- Inner wall of a wheeled machine's hollow leg; it carries both axles, a gear motor and a height slide.
- Datum: drive axle; y forward, z up.
- Welded leg walls follow (545,-88), (-62,-58), (-62,66), (35,300), (35,516), (145,516), (145,290), (235,168), (545,-28).
- Axle housing: 64 mm spigot, four M6 bolts at ±29, ±29.
- Front axle: 19.95 mm, at (515,-55).
- Gear motor: output at (164.4,0), four M6 threads at ±30, ±41, turned 4 degrees nose down. It shifts ±3 along y to tension a chain.
- Slide's neck: 46 wide, 70 high, at y 90; its centre travels from z 265 to 465 and needs hard stops.
- Slide frame: M6 threads at y 46 and 134, z 194 and 506.
- Motor driver: M4 press-in studs at (153,84) and (153,184).
- Wheel load: 680 N up, 400 N sideways at the tyre.
- Mud, rain. 300 a year.

Nearly everything in the leg is located from this wall, so all its holes should come from one cut. A 3 mm S235 blank, laser cut, does that and welds to the walls round its edge. It is coated with the finished leg.

The slide's slot is 54 mm wide, 4 mm clear on each side of the neck, so the neck never guides. It is 270 mm high: 200 of travel plus the neck's 70. Its ends are the hard stops.

The housing's hole is 64.3 mm and centres the spigot; four 6.6 mm holes take its bolts. The gear motor's holes are slots, 6 mm between end centres, which give the ±3 mm for the chain. The front axle passes a 20.2 mm hole. Two 4 mm holes take the driver's studs.

Two 30 x 14 mm slots vent the leg above the gear motor.

The model, in build123d:

```python
"""Leg plate. x = 0 is the middle of its thickness and z = 0 the ground; the drive axle is at y 5, z 200."""

from math import acos, asin, cos, pi, sin, tan
from build123d import *

CLEAR = {3: 3.4, 4: 4.5, 5: 5.5, 6: 6.6, 8: 9, 10: 11}
SIDES = (1, -1)  # both ways from a middle


def grid(x, y):
    return [(i * x, j * y) for i in SIDES for j in SIDES]


THIN = 2
BEAM_Y, BEAM_Z = 95, 580
LEG_T = 3
LEG_TOP = 716
COLUMN_REAR, COLUMN_FRONT, HEEL_Y = 40, 150, -57
LEG_TOE = (550, 112)
LEG_BACK = [LEG_TOE, (HEEL_Y, 142), (HEEL_Y, 266), (COLUMN_REAR, 500), (COLUMN_REAR, LEG_TOP - LEG_T)]
LEG_FRONT = [(COLUMN_FRONT, LEG_TOP - LEG_T), (COLUMN_FRONT, 490), (240, 368), (LEG_TOE[0], 172), (LEG_TOE[0], LEG_TOE[1] + 2.2)]
WHEEL_DRIVER_AT, WHEEL_DRIVER_HALF = (158, 334), 50
WHEEL_DRIVER_STUDS = [(WHEEL_DRIVER_AT[0], WHEEL_DRIVER_AT[1] + s * WHEEL_DRIVER_HALF) for s in SIDES]
LEG_VENTS = [(176, 398), (214, 369)]
AXLE_Y, DRIVE_R, FRONT_AXLE_Y, FRONT_R = 5, 200, 520, 145
GEARBOX_HOLES = grid(30, 41)
LIFT_DOWN = 115
LIFT_UP = 85
CARRIAGE_H = 70
SLOT_W = 54
SLOT_Z = (BEAM_Z - LIFT_DOWN - CARRIAGE_H / 2, BEAM_Z + LIFT_UP + CARRIAGE_H / 2)
LIFT_PLATE_T = 12
LIFT_SCREW_Y = 44
FOOT_ROOM = 30
LIFT_FOOT_Z, LIFT_HEAD_Z = SLOT_Z[0] - FOOT_ROOM, SLOT_Z[1]
LIFT_SCREWS = [(BEAM_Y + s * LIFT_SCREW_Y, z) for z in (LIFT_FOOT_Z - LIFT_PLATE_T / 2, LIFT_HEAD_Z + LIFT_PLATE_T / 2) for s in SIDES]
HOUSING_HOLE, HOUSING_BOLTS = 64.3, grid(29, 29)
CHAIN_P = 9.525
BIG_TEETH = 30
WHEEL_CHAIN = (56, 12)


def pitch_radius(teeth):
    return CHAIN_P / 2 / sin(pi / teeth)


def chain_span(links, teeth):
    span = links * CHAIN_P / 3
    for _ in range(8):
        lean = asin((pitch_radius(BIG_TEETH) - pitch_radius(teeth)) / span)
        span = (links - (BIG_TEETH + teeth) / 2 - (BIG_TEETH - teeth) * lean / pi) * CHAIN_P / 2 / cos(lean)
    return span


WHEEL_SPAN = chain_span(*WHEEL_CHAIN)
GEARBOX_LEAN = 4


def on_gearbox(ahead, up):
    """y and z of a place so far along the motor and above its output."""
    p = Vector(ahead, up).rotate(Axis.Z, -GEARBOX_LEAN)
    return AXLE_Y + WHEEL_SPAN + p.X, DRIVE_R + p.Y


GEARBOX_BOLTS = [on_gearbox(*p) for p in GEARBOX_HOLES]


def outline(points):
    """A face through (x, y) points; a third number rounds that corner."""
    path = []
    for before, here, after in zip(points[-1:] + points[:-1], points, points[1:] + points[:1]):
        p = Vector(*here[:2])
        if len(here) < 3 or not here[2]:
            path.append([p])
            continue
        u, v = ((Vector(*q[:2]) - p).normalized() for q in (before, after))
        half = acos(u.dot(v)) / 2
        path.append([p + u * (here[2] / tan(half)), p + (u + v).normalized() * (here[2] / sin(half) - here[2]), p + v * (here[2] / tan(half))])
    edges = []
    for corner, following in zip(path, path[1:] + path[:1]):
        if len(corner) == 3:
            edges.append(Edge.make_three_point_arc(*corner))
        if (following[0] - corner[-1]).length > 1e-6:
            edges.append(Edge.make_line(corner[-1], following[0]))
    return Face(Wire(edges))


def holes(places, d):
    """Round holes in the sketch that is being drawn."""
    with Locations(*places):
        Circle(d / 2, mode=Mode.SUBTRACT)


def leg_side():
    """The outline, the vents and the holes for the slide's frame and the front axle."""
    with BuildSketch() as side:
        add(outline([LEG_TOE, *[(*p, 2 * THIN) for p in LEG_BACK[1:3]], (*LEG_BACK[3], THIN), (COLUMN_REAR, LEG_TOP), (COLUMN_FRONT, LEG_TOP),
                     *[(*p, THIN) for p in LEG_FRONT[1:3]], (*LEG_FRONT[3], 2 * THIN)]))
        with Locations(*LEG_VENTS):
            SlotOverall(30, 14, rotation=70, mode=Mode.SUBTRACT)
        holes(LIFT_SCREWS, CLEAR[6])
        holes([(FRONT_AXLE_Y, FRONT_R)], 20.2)
    return side.sketch


with BuildPart() as plate:
    with BuildSketch(Plane.YZ):
        add(leg_side())
        with Locations((BEAM_Y, sum(SLOT_Z) / 2)):
            RectangleRounded(SLOT_W, SLOT_Z[1] - SLOT_Z[0], 3, mode=Mode.SUBTRACT)
        holes(WHEEL_DRIVER_STUDS, 4)
        holes([(AXLE_Y, DRIVE_R)], HOUSING_HOLE)
        holes([(AXLE_Y + y, DRIVE_R + z) for y, z in HOUSING_BOLTS], CLEAR[6])
        with Locations(*GEARBOX_BOLTS):
            SlotCenterToCenter(6, CLEAR[6], mode=Mode.SUBTRACT)  # chain tension
    extrude(amount=LEG_T / 2, both=True)

result = plate.part
```
